Oil creeping along a motor shaft from its rear bush must not reach the commutator. Design the small disc between them. Take the ends of the commutator segments as zero, positive toward the bush.

The shaft is 2 mm and turns at up to 4,300 rpm. The three segments are 4.4 mm across and their free ends need holding inward. The brush springs' edges pass at -0.6 mm; with new carbons the springs lie 4.2 mm from the shaft's axis, and they close in by up to 1.4 mm as the carbons wear. A thrust washer, 4 mm across, runs against the disc's far face at 0.7 mm, and the disc takes the rotor's end thrust there. The rotor has 0.3 mm of end play, half of it each way from the places given here.

Around it the motor's cap leaves a 6.4 mm recess from 0 to 0.3 mm, which then tapers to 4.9 mm at 1 mm. The disc goes on after soldering. When the cap is fitted, two pins through it lift the two sprung carbons, which pass over the disc from the bush's side and drop on to the track. Quantity: 300,000 a year.

Since the disc goes on after soldering, it needn't stand that heat, and PA6 will do. It is elastic enough to grip the shaft: a 1.95 mm bore on 2 mm steel holds it by friction.

The rim is 5.6 mm across, 0.6 mm proud of the track all round, so oil is flung off before it reaches the copper: into the cap's recess, or 0.05 mm short of its mouth when the rotor stands fully away from the bush. It clears the recess by 0.4 mm.

A skirt reaches 0.3 mm down over the segments with a bore of 4.4 mm and holds their free ends over 0.2 mm. With the rotor midway in its end play it stops 0.3 mm short of the brush springs' edges, and the 0.15 mm of play toward them still leaves 0.15 mm. A 0.5 mm skirt would grip more of the segments, but the play would carry it 0.05 mm past those edges. New carbons hold the springs 1.4 mm outside the rim; once worn by that much, they would let the springs rub on such a skirt. A small lead-in at its mouth gathers the segments.

The far side is a cone from the rim down to a 4 mm face. The face matches the thrust washer, and the cone guides any carbon that isn't lifted quite far enough as the cap goes on.

The part in CadQuery (millimetres):

```python
"""Oil baffle. Its skirt holds the segments' ends down, its rim throws oil off before it reaches them, and its cone leads the brushes on."""

import cadquery as cq

LEAD_IN = 0.3
PLASTIC_GRIP = 0.05  # of the plain shaft in a nylon bore
SHAFT_D = 2
COMMUTATOR_D = 4.4
BAFFLE_D, BAFFLE_SKIRT, BAFFLE_T, BAFFLE_HUB_D = 5.6, 0.3, 0.7, 4  # the skirt stays clear of the brush springs through the rotor's end play


def turned(*corners):
    """A half section in the XZ plane, from (radius, z) corners, revolved about z."""
    return cq.Workplane("XZ").polyline(corners).close().revolve(360, (0, 0), (0, 1))


def bore(d, top, bottom, lead_in=LEAD_IN):
    """A through bore with a lead-in at each end."""
    r = d / 2
    return turned((0, bottom), (r + lead_in, bottom), (r, bottom + lead_in), (r, top - lead_in), (r + lead_in, top), (0, top))


track_r, rim_r, lead_in = COMMUTATOR_D / 2, BAFFLE_D / 2, 0.1
baffle = turned((0, 0), (track_r, 0), (track_r, lead_in - BAFFLE_SKIRT), (track_r + lead_in, -BAFFLE_SKIRT), (rim_r, -BAFFLE_SKIRT),
                (rim_r, lead_in), (BAFFLE_HUB_D / 2, BAFFLE_T), (0, BAFFLE_T))
baffle = baffle.cut(bore(SHAFT_D - PLASTIC_GRIP, BAFFLE_T, 0, lead_in))

result = baffle
```
